- Keeps rain out of a glass jar whose lid is a lamp, and keeps sand in the jar out of the lamp's housing.
- Datum: jar axis and top of the glass rim.
- Below: the glass rim, a ring from 74 to 80 mm diameter, ±0.5 mm outside and not ground flat. Inside it, level with it, the rim of a plastic cup from 70 to 72.4 mm. A notch for the charging socket cuts through the cup's rim over 8.6 mm; the lamp's spigot stands behind it.
- Above: the lamp's flat flange, 80 mm across, 1.5 mm over the datum when closed.
- A round spigot, 69.7 mm across, passes down through the middle.
- It must stay on the lamp when this is lifted out.
- Squeezed by a hand-turned ring, about 1 N m, and opened often.
- Sun, rain, 0 to 60 °C.
- 200,000 a year.

Uneven glass and a hand-turned ring call for something soft. I choose closed-cell silicone sponge, 2 mm thick. It closes to 1.5 mm, a squeeze of 25%, which is the most I want it to carry for long.

One flat ring does both jobs, but for one gap. It is 80 mm outside, to cover the glass rim, and 69.5 mm inside, so it also lies over the cup's rim and closes that joint, except at the socket's notch. There it has nothing to press on, and a slit stays open at each side of the notch: about 0.2 mm beside the spigot, and almost 0.4 mm beside the edge of the circuit board below it. Coarser sand stays out, but finer sand and dust get into the housing, so the seal as drawn misses that need. Once the cup is screwed on, the notch must be filled above the socket with neutral-curing silicone, flush with the cup and clear of the socket's mouth. It is cut through to change the cell, and then renewed. The bore is 0.2 mm smaller than the spigot and holds the seal there by light stretch while the lamp is assembled. Afterwards the cup's rim traps its inner edge, so it lifts out with the lamp.

The web is 5.25 mm wide, enough to cut cleanly on a steel-rule die and to handle without tearing. A flat shape needs no mould.

CAD program (FreeCAD, mm):

```python
"""Seal."""

import FreeCAD as App
import Part
from FreeCAD import Vector

NECK_R = 40
SEAL_BORE = 69.5
SEAL_T = 2

outer = Part.makeCylinder(NECK_R, SEAL_T)
bore = Part.makeCylinder(SEAL_BORE / 2, SEAL_T)

result = outer.cut(bore)
Part.show(result)
```
